- Turned by a hand key in a lathe chuck's rim, it drives the scroll that closes the jaws. Distances run outward from the chuck's axis.
- Bores in the chuck: 19 mm from the rim, at 50 mm, in to 24 mm; then 8 mm in the hub, from 18 to 11 mm.
- Scroll: 40 bevel teeth, module 1.75 at 35 mm, between 24 and 35 mm, axes square. Its tooth gaps are straight vees of 63 degrees.
- Key: 7.9 mm square, 12 mm long. Its ejector spring, 13 mm inside and 15 mm outside, pushes on the pinion's end.
- A fixed 4 mm pin crosses at 41 mm, its middle 9.6 mm beside the pinion's axis, and must hold the pinion in at 2,500 rpm.
- Torque: 25 N m by hand. Total gear gain at least 4.
- 2,000 a year.

Nine teeth against 40 gain 4.4 times, and the toothed part, 18.8 mm at its largest, still slips in through the 19 mm bore.

The teeth carry about 3.8 kN at their middle, so the piece is 16MnCr5, turned, broached, milled and case-hardened. An 18.95 mm head and a 7.95 mm pilot support the teeth from both sides.

Behind the teeth an 11.5 mm neck, 2 mm long, lets a slim end mill with a 1 mm ball nose run out; a disc cutter would strike the head. In the neck 25 N m gives 84 MPa of shear.

A groove 4.15 mm wide and 14.6 mm across takes the pin with 0.3 mm to spare below it. The pinion turns freely but cannot fly out; at 2,500 rpm it pulls with only about 85 N.

The socket is 8 mm square and 9 mm deep, over a drilled hole. Below the socket this leaves only 93 mm³, while the corners yield about 100 mm³ of solid metal, so the broach is stopped at 6 mm and the chips are drilled out before it goes on. Its mouth is sunk to 12.5 mm, which leaves a flat land for the spring.

The part in CadQuery (millimetres):

```python
"""Pinion."""

from math import acos, atan, cos, pi, radians, sin, tan
import cadquery as cq

EDGE = 0.5
RIM_EDGE = 0.8
PINION_BORE = 19
RUN = 0.05  # play of the running fits
MODULE, SCROLL_TEETH, PINION_TEETH = 1.75, 40, 9
PRESSURE = radians(31.5)  # half the 63 degree vee of the scroll's tooth gaps
ADDENDUM = 0.85 * MODULE
HEEL_R, TOE_R = MODULE * SCROLL_TEETH / 2, 24
CONE = atan(PINION_TEETH / SCROLL_TEETH)
CONE_L = HEEL_R / cos(CONE)
TIP_ANGLE = atan(ADDENDUM / CONE_L)
PINION_TOP, SOCKET, SOCKET_SINK = 49, 8, 12.5
SOCKET_DEPTH, SOCKET_PILOT, SOCKET_PILOT_DEPTH = 9, 8.1, 10
PILOT_D, PILOT_Z, NECK_D, NECK_W = 8, 12, 11.5, 2
GROOVE_D, GROOVE_W, GROOVE_Z = 14.6, 4.15, 41


def polar(r, angle):
    return r * cos(angle), r * sin(angle)


def band(d, z0, z1, edge0=0, edge1=0):
    """(r, z) points of one diameter from z0 to z1, with chamfers; a bore's are negative."""
    r, way = d / 2, 1 if z1 > z0 else -1
    points = [(r - edge0, z0), (r, z0 + way * abs(edge0)), (r, z1 - way * abs(edge1)), (r - edge1, z1)]
    return list(dict.fromkeys(points))


def drilled(d, depth):
    """(r, z) points of a blind hole's floor, below z = 0."""
    return [(d / 2, -depth), (0, -depth - d / 2 / tan(radians(59)))]


def pinion_gap(z):
    """The section of one involute tooth gap, at z from the cone's apex."""
    pitch_r = CONE_L * tan(CONE)
    base_r = pitch_r * cos(PRESSURE)

    def flank(r, side):
        roll = acos(base_r / r)
        angle = pi / 2 / PINION_TEETH + (tan(roll) - roll - tan(PRESSURE) + PRESSURE) / cos(CONE)
        return polar(z * tan(CONE + atan((r - pitch_r) / CONE_L)), side * angle)

    radii = [base_r + 0.1, pitch_r - MODULE / 4, pitch_r + MODULE / 3, pitch_r + MODULE]
    left, right = ([flank(r, side) for r in radii] for side in (1, -1))
    outer_r = cq.Vector(*left[-1]).Length
    return (
        cq.Workplane("XY", origin=(0, 0, z))
        .moveTo(*left[0])
        .spline(left[1:], includeCurrent=True)
        .lineTo(1.1 * outer_r, 0)
        .lineTo(*right[-1])
        .spline(right[-2::-1], includeCurrent=True)
        .threePointArc((left[0][0] - 0.85 * left[0][1], 0), left[0])
        .close()
        .val()
    )


PINION_D = PINION_BORE - RUN
PINION_CONE = [(z * tan(CONE + TIP_ANGLE), z) for z in (TOE_R, HEEL_R)]

gap = cq.Workplane(obj=cq.Solid.makeLoft([pinion_gap(TOE_R), pinion_gap(HEEL_R)]))

pinion = (
    cq.Workplane("XZ")
    .polyline([
        (0, PILOT_Z), *band(PILOT_D - RUN, PILOT_Z, TOE_R, EDGE), *PINION_CONE,
        *band(NECK_D, HEEL_R, HEEL_R + NECK_W),
        *band(PINION_D, HEEL_R + NECK_W, GROOVE_Z - GROOVE_W / 2),
        *band(GROOVE_D, GROOVE_Z - GROOVE_W / 2, GROOVE_Z + GROOVE_W / 2),
        *band(PINION_D, GROOVE_Z + GROOVE_W / 2, PINION_TOP, 0, RIM_EDGE),
        (SOCKET_SINK / 2, PINION_TOP),
        (SOCKET_PILOT / 2, PINION_TOP - (SOCKET_SINK - SOCKET_PILOT) / 2 * tan(radians(30))),
        *[(r, PINION_TOP + z) for r, z in drilled(SOCKET_PILOT, SOCKET_PILOT_DEPTH)],
    ])
    .close()
    .revolve(360, (0, 0), (0, 1))
)
pinion = pinion.cut(
    cq.Workplane("XY", origin=(0, 0, PINION_TOP - SOCKET_DEPTH))
    .box(SOCKET, SOCKET, SOCKET_DEPTH, centered=(True, True, False))
)
for i in range(PINION_TEETH):
    pinion = pinion.cut(gap.rotate((0, 0, 0), (0, 0, 1), i * 360 / PINION_TEETH))

result = pinion
```
